Three like pieces, joined along radial seams 120° apart, form the star-shaped platform of a small delta robot.
- Datum: the platform's centre, on its underside.
- Along each seam runs half a tip. It carries an M5 ball stud square to the seam, 64.5 mm out and 7.5 up, with 7.5 mm of thread to hold. The stud's spacer seats on a face 8 mm from the seam.
- The studs on the two sides of a tip belong to neighbouring pieces, yet must stay in one line.
- A tool's 30 mm spigot enters from below. Its flange bears on the underside, with M3 screws on a 40 mm circle, 30° to each side of the piece's middle, and a 3 mm locating pin on the middle.
- Payload 200 g. A hand's squeeze puts 50 N along a stud.
- Three servos carry its weight, so every gram counts. 75 a year.

Loads are small and weight matters, so the piece is 6061, profiled from flat bar 15 mm thick and then held with each seam up.

The seam faces offer a place to save metal unseen: a pocket 36 × 10 × 6 in each takes out 5.5 g and leaves 2 mm of outer wall. A 92 mm radius joins the two tips and leaves an 8.5 ring round the 30 bore, enough for the tool's holes on their 40 circle. The M3 threads are 7 deep and the pin hole is reamed; all are blind.

Each tip is closed by two M3 screws, 73 out and 8 apart. Screws in clearance holes would let the seam slip and skew the studs. So the holes are reamed 4.5 for spring pins round the screws: right through on the head side, 4.8 deep on the nut side, with 3.2 beyond for the screw. The dowels thus need no room of their own.

The M5 stud holes run through the 8 mm half-tips, square to the seams.

The model, in CadQuery:

```python
"""Platform segment."""

from math import cos, radians, sin, tan
import cadquery as cq

ARM_ANGLES = (-90, 30, 150)
EDGE_BREAK = 0.3
LEVER_W = 16
M3_CLOSE = 3.2
DOWEL_D = 3
DOWEL_SEAT, DOWEL_PILOT, DOWEL_PILOT_DEPTH = 4.4, 2.8, 5
STUD_D = 5
PLATFORM_R, PLATFORM_T, FLANK_R, PLATFORM_BORE = 77, 15, 92, 30
TIP_W = LEVER_W  # so that the rods of a pair are parallel
WRIST_R, TIP_SCREW_R, TIP_SCREW_PITCH = 64.5, 73, 8
HOLLOW_R, HOLLOW_SIZE, HOLLOW_DEPTH = 37, (36, 10), 6  # a pocket in each seam face lightens what the servos carry
SLEEVE_D = 4.5
SLEEVE_SEAT = 4.8
SLEEVE_PILOT = 4.3
SLEEVE_PILOT_DEPTH = 5.4
TOOL_PCD, TOOL_THREAD, TOOL_DRILL = 40, 7, 9  # a tool passes up through the bore, which centres it; six M3 in the underside hold its flange, and a 3 mm dowel clocks it
M3 = 3
M3_CORE = 2.5


def on_arm(angle, along, across):
    """A point of the plan, given along and across the arm at this angle."""
    a = radians(angle)
    return (along * cos(a) - across * sin(a), along * sin(a) + across * cos(a))


def segment_outline():
    """A third of the platform, between the middles of two of its arms."""
    half = TIP_W / 2
    right, left = ARM_ANGLES[1:]
    bore = PLATFORM_BORE / 2
    flank_end = (half + FLANK_R) / tan(radians(60))  # where the flank's arc meets the arm's straight side
    flank_middle = (half + FLANK_R) / sin(radians(60)) - FLANK_R
    return (
        cq.Workplane("XY")
        .moveTo(*on_arm(right, bore, 0))
        .lineTo(*on_arm(right, PLATFORM_R, 0))
        .lineTo(*on_arm(right, PLATFORM_R, half))
        .lineTo(*on_arm(right, flank_end, half))
        .threePointArc((0, flank_middle), on_arm(left, flank_end, -half))
        .lineTo(*on_arm(left, PLATFORM_R, -half))
        .lineTo(*on_arm(left, PLATFORM_R, 0))
        .lineTo(*on_arm(left, bore, 0))
        .threePointArc((0, bore), on_arm(right, bore, 0))
        .close()
    )


def seam_faces():
    """The segment's two seam faces, with x outward along the arm and z out of the metal: first that of the screws' heads, then that of the nuts."""
    return [
        cq.Workplane(cq.Plane((0, 0, PLATFORM_T / 2), (*on_arm(a, 1, 0), 0), (*on_arm(a, 0, out), 0)))
        for a, out in zip(ARM_ANGLES[1:], (-1, 1))
    ]


def tool_places():
    """A segment's share of the tool's circle: a thread, the dowel's hole and another thread."""
    return [on_arm(angle, 0, TOOL_PCD / 2) for angle in (-30, 0, 30)]


(head_side, nut_side), tool = seam_faces(), tool_places()
tip_screw_places = [(TIP_SCREW_R, side * TIP_SCREW_PITCH / 2) for side in (-1, 1)]

segment = segment_outline().extrude(PLATFORM_T).faces("|Z").edges().chamfer(EDGE_BREAK)

for seam in (head_side, nut_side):
    segment = (
        segment.copyWorkplane(seam)
        .pushPoints([(WRIST_R, 0)])
        .hole(STUD_D, TIP_W)
        .pushPoints([(HOLLOW_R, 0)])
        .slot2D(*HOLLOW_SIZE)
        .cutBlind(-HOLLOW_DEPTH)
    )

segment = segment.copyWorkplane(head_side).pushPoints(tip_screw_places).hole(SLEEVE_D, TIP_W)
segment = (
    segment.copyWorkplane(nut_side)
    .pushPoints(tip_screw_places)
    .hole(SLEEVE_D, SLEEVE_SEAT)
    .pushPoints(tip_screw_places)
    .hole(SLEEVE_PILOT, SLEEVE_PILOT_DEPTH)
    .pushPoints(tip_screw_places)
    .hole(M3_CLOSE, TIP_W)
)

segment = (
    segment.copyWorkplane(cq.Workplane("XY"))
    .pushPoints(tool[::2])
    .circle(M3 / 2)
    .cutBlind(TOOL_THREAD)
    .pushPoints(tool[::2])
    .circle(M3_CORE / 2)
    .cutBlind(TOOL_DRILL)
    .pushPoints([tool[1]])
    .circle(DOWEL_D / 2)
    .cutBlind(DOWEL_SEAT)
    .pushPoints([tool[1]])
    .circle(DOWEL_PILOT / 2)
    .cutBlind(DOWEL_PILOT_DEPTH)
)

result = segment
```
